The robot's arm comes out through a long slot in the front of the housing. We want the front panel above that slot.

Heights are from the arm's top. Two scraper blocks beside the arm reach +1 and travel nearly the whole length, so nothing may hang lower than +2. The end plates' inner faces are 1492 mm apart. At each end stands a post 35 mm wide, its top at +88; the panel lies on the posts' front faces. A carrying handle screws through the panel into each post with an M10 stud at +69, 26 mm from the end plate.

The roof's underside meets the front at +94.5 and rises rearward at 17°. It has six M4 studs, 14 mm behind the front, at 118, 354 and 590 mm either side of the middle. From +89 up, foam on the end plates needs the panel's ends 2 mm short of them. A strip brush, 7 mm high, is glued inside at +34. Spatter and rain hit the outside. We build 40 a year.

This panel covers and carries little, only the brush and the roof's front edge: the handles' studs pass through it and pull on the posts. So 1 mm 5052 sheet is enough, laser-cut, bent and powder-coated, with no tooling.

The face is a plain strip about 84 mm high. At the top a flange, 25 mm deep, follows the roof's 17° slope from below and takes its six studs in 5 mm holes. At the bottom, sheet 1.5 m long would flutter, so the edge is bent back about 30°, 4 mm in and 7 mm down. That lip ends at +3, clear of the scrapers.

The lip would foul the posts, so it is cut away over their width at both ends. Near the roof the ends are trimmed by 1.8 mm, to press on the foam instead of the end plates. Two 11 mm holes pass the handles' studs. The flat inner face leaves the brush a straight seat.

The part in OpenSCAD (millimetres):

```openscad
// Fascia. The arm's top is at z = 94; x = 0 is the panel's front, y = 0 its middle.

$fn = 96;
eps = 0.01;

SIDES = [-1, 1];  // left end, right end
CLEAR_10 = 11;  // ISO 273 medium
END_Y = 746;
SHEET_T = 1;
SHEET_R = 1.5;
COVER_Y = END_Y - 0.2;
POST_W = 35;
POST_T = 20;
FRONT_POST_Z = [22, 182];
HANDLE_Y = 720;
FRONT_HANDLE_Z = 163;
SKIRT_Y = END_Y - POST_W - 0.5;
SEAL_Y = END_Y - 2;
RIDGE = [-187, 246.4];
CROWN_Z = 249.5;
EAVE_Z = 189.5;
SLOPE = atan2(RIDGE[1] - EAVE_Z, -RIDGE[0]);
UNDER_ROOF = EAVE_Z - SHEET_T / cos(SLOPE);
FASCIA_PATH = [[-25, UNDER_ROOF + 25 * tan(SLOPE)], [0, UNDER_ROOF], [0, 104], [-4, 97]];
COVER_SCREWS = [-590, -354, -118, 118, 354, 590];
STUD_X = -14;
SEAL_END = FRONT_POST_Z[1] + 1;
BEND_STEPS = 24;

// Unit normal to the left of the leg from a to b.
function normal(a, b) = [a[1] - b[1], b[0] - a[0]] / norm(b - a);

// Arc of radius r - inset in the corner p, between legs with normals m and n.
function bend(p, m, n, r, inset) =
    let (
        centre = p - (m + n) * r / (1 + m * n),
        from = atan2(m[1], m[0]),
        to = atan2(n[1], n[0])
    )
    [for (i = [0 : BEND_STEPS])
        let (a = from + (to - from) * i / BEND_STEPS)
        centre + (r - inset) * [cos(a), sin(a)]];

// One face of the sheet, inset to the right of the path.
function face(path, r, inset) =
    let (
        last = len(path) - 1,
        normals = [for (i = [0 : last - 1]) normal(path[i], path[i + 1])]
    )
    concat(
        [path[0] - normals[0] * inset],
        [for (i = [1 : last - 1])
            each bend(path[i], normals[i - 1], normals[i], r, inset)],
        [path[last] - normals[last - 1] * inset]
    );

// Bent sheet along path; the metal lies to the right of it, and so do all bends.
module fold(path, thickness, radius, length) {
    near = face(path, radius + thickness, 0);
    far = face(path, radius + thickness, thickness);
    rotate([90, 0, 0])
        linear_extrude(height = length, center = true)
            polygon(concat(near, [for (i = [len(far) - 1 : -1 : 0]) far[i]]));
}

module block(x, y, z) {
    translate([min(x), min(y), min(z)])
        cube([abs(x[1] - x[0]), abs(y[1] - y[0]), abs(z[1] - z[0])]);
}

module fascia() {
    knee = FASCIA_PATH[2][1];
    low = FASCIA_PATH[3][1];

    difference() {
        fold(FASCIA_PATH, SHEET_T, SHEET_R, 2 * COVER_Y);

        for (s = SIDES) {
            block([-POST_T, eps], [s * SKIRT_Y, s * END_Y], [low - eps, knee + 3]);
            block([RIDGE[0], eps], [s * SEAL_Y, s * END_Y], [SEAL_END, CROWN_Z]);
        }

        for (y = COVER_SCREWS)
            translate([STUD_X, y, EAVE_Z - STUD_X * tan(SLOPE)])
                rotate([0, SLOPE, 0])
                    translate([0, 0, -2 * SHEET_T - eps])
                        cylinder(d = 5, h = SHEET_T + 2 * eps);

        for (s = SIDES)
            translate([eps, s * HANDLE_Y, FRONT_HANDLE_Z])
                rotate([0, -90, 0])
                    cylinder(d = CLEAR_10, h = SHEET_T + 2 * eps);
    }
}

fascia();
```
